This part holds the wheel bearings of a small outdoor robot and joins gearbox to housing. All distances run outward from the housing's mounting face.

Two 6001 bearings (12 x 28 x 8) sit at 2.5 to 10.5 and 14.5 to 22.5, and a 12 x 22 x 5 shaft seal at 24 to 29. The wheel's hub turns from 30 on. The gearbox, 46 mm across, comes from inside and ends at 0, with a 27.9 mm pilot 2 mm proud and four M3 threads on a 40 mm circle. A 3 x 1.5 O-ring round each M3 screw, between the gearbox's face and this part, keeps water out. The housing has a 51.2 mm bore with a 55 mm counterbore 3.4 deep for a 51 x 2.5 O-ring, and four screw bosses at ±33 along and ±17 up.

The wheel loads it with 98 N upward at 32.5, and 33 N along the axle at 95 mm radius. Rain and wet grass are normal. We need 60,000 a year.

The bearing fit decides the material. Nylon would swell in wet grass and let the outer rings creep, so I take PBT-GF30, which hardly takes up water.

A moulded bore is not true enough for two bearings in line. The part is moulded with stock in the seat, and one boring pass brings both seats to 27.92 mm, 0.08 under the bearing. The gearbox pilot enters the same bore, which lines up shaft and gearbox. It stops 0.5 mm short of the inner bearing, so the pair is never pinched. A 1.5 mm shoulder separates the outer bearing from the seal.

Wheel load tips the flange with 98 x 32.5 + 33 x 95 = 6.3 N m. Shared by two screws across 34 mm, that is about 93 N each. Four ribs lead it from the 3 mm barrel into the 4 mm flange. A 51.1 mm collar behind the flange squeezes the O-ring by about a fifth.

CAD program (build123d, mm):

```python
"""Carrier. z runs outward along the axle; the housing's mounting face lies at z = PAD_Y = 129."""

from math import cos, radians, sin, tan
from build123d import *

RING_SEAT = 1.15
PAD_Y, CARRIER_FLANGE, CARRIER_SCREW, GEARBOX_PCD = 129, 4, (33, 17), 40
BEARING_D = 28
BEARING_W = 8
BEARING_Y = (131.5, 143.5)
SEAL_Y = 153
BEARING_SEAT = BEARING_D - 0.08


def around(r, count, start=0, x=0):
    return [(x + r * cos(radians(start + 360 * k / count)), r * sin(radians(start + 360 * k / count))) for k in range(count)]


def polygon(points, r=0):
    face = Face(Wire.make_polygon([(*p, 0) for p in points]))
    face = face if face.normal_at().Z > 0 else Face(Wire.make_polygon([(*p, 0) for p in points[::-1]]))
    return face.fillet_2d(r, face.vertices()) if r else face


def oblong(x0, x1, y0, y1, r=0):
    return polygon([(x0, y0), (x1, y0), (x1, y1), (x0, y1)], r)


def drafted(face, z0, z1, draft=1):
    """A prism that has this outline at z0 and narrows toward z1."""
    height = abs(z1 - z0)
    solid = Solid.extrude_taper(face, (0, 0, height), draft) if draft else Solid.extrude(face, (0, 0, height))
    return Pos(0, 0, z0) * (solid if z1 > z0 else solid.mirror(Plane.XY))


def peg(x, y, z0, z1, d, draft=0.6):
    """A round boss or hole that has the diameter d at z0 and narrows toward z1."""
    height, base = abs(z1 - z0), Plane((x, y, z0), x_dir=(1, 0, 0), z_dir=(0, 0, z1 - z0))
    return Solid.make_cone(d / 2, d / 2 - height * tan(radians(draft)), height, base) if draft else Solid.make_cylinder(d / 2, height, base)


def section(points, r=0):
    """A half section (radius, height) that stands ready to be revolved about z."""
    return Plane.XZ * polygon(points, r)


def across(points, y0, y1):
    """An (x, z) outline drawn out from y0 to y1."""
    return Solid.extrude(Pos(0, y0, 0) * section(points), (0, y1 - y0, 0))


CUT = Mode.SUBTRACT


def carrier_screws():
    return [(a * CARRIER_SCREW[0], b * CARRIER_SCREW[1]) for a in (-1, 1) for b in (-1, 1)]


def carrier_moulding(stock=0.35):
    """The carrier as it leaves the mould, with stock in the bearings' seat."""
    face, outer, end, seat = PAD_Y + CARRIER_FLANGE, BEARING_Y[1], SEAL_Y + 5, BEARING_D / 2
    with BuildPart() as carrier:
        add([drafted(polygon([(-39, -23), (-18, -32), (18, -32), (39, -23), (39, 23), (18, 32), (-18, 32), (-39, 23)], 5), PAD_Y, face), peg(0, 0, PAD_Y, PAD_Y - 9, 51.1, 0.55)])
        revolve(section([(0, face), (17, face), (16.7, SEAL_Y), (14, SEAL_Y + 1.5), (13.9, end), (0, end)]), Axis.Z)
        with PolarLocations(0, 4, 45):
            add(drafted(oblong(15, 31, -1.4, 1.4), face, outer + 7) & across([(0, face), (31, face), (31, face + 1), (16, outer + 7), (0, outer + 7)], -5, 5))
        bore = [(seat + 0.4, PAD_Y), (seat - stock + 0.23, PAD_Y + 0.9), (seat - stock, outer + BEARING_W), (9.6, outer + BEARING_W)]
        revolve(section([(0, PAD_Y - 9), (23.55, PAD_Y - 9), (23.45, PAD_Y), *bore, (9.6, SEAL_Y), (11, SEAL_Y), (11, end - 0.6), (11.4, end), (0, end)]), Axis.Z, mode=CUT)
        add([peg(x, y, PAD_Y, face, 4.5, 0) for x, y in carrier_screws()] + [peg(x, y, PAD_Y, face, 3.2, 0) for x, y in around(GEARBOX_PCD / 2, 4)], mode=CUT)
        add([peg(x, y, PAD_Y, PAD_Y + RING_SEAT, 6.7, 0) for x, y in around(GEARBOX_PCD / 2, 4)], mode=CUT)
    return carrier.part


with BuildPart() as carrier:
    add(carrier_moulding())
    add(peg(0, 0, PAD_Y, BEARING_Y[1] + BEARING_W, BEARING_SEAT, 0), mode=CUT)

result = carrier.part
```
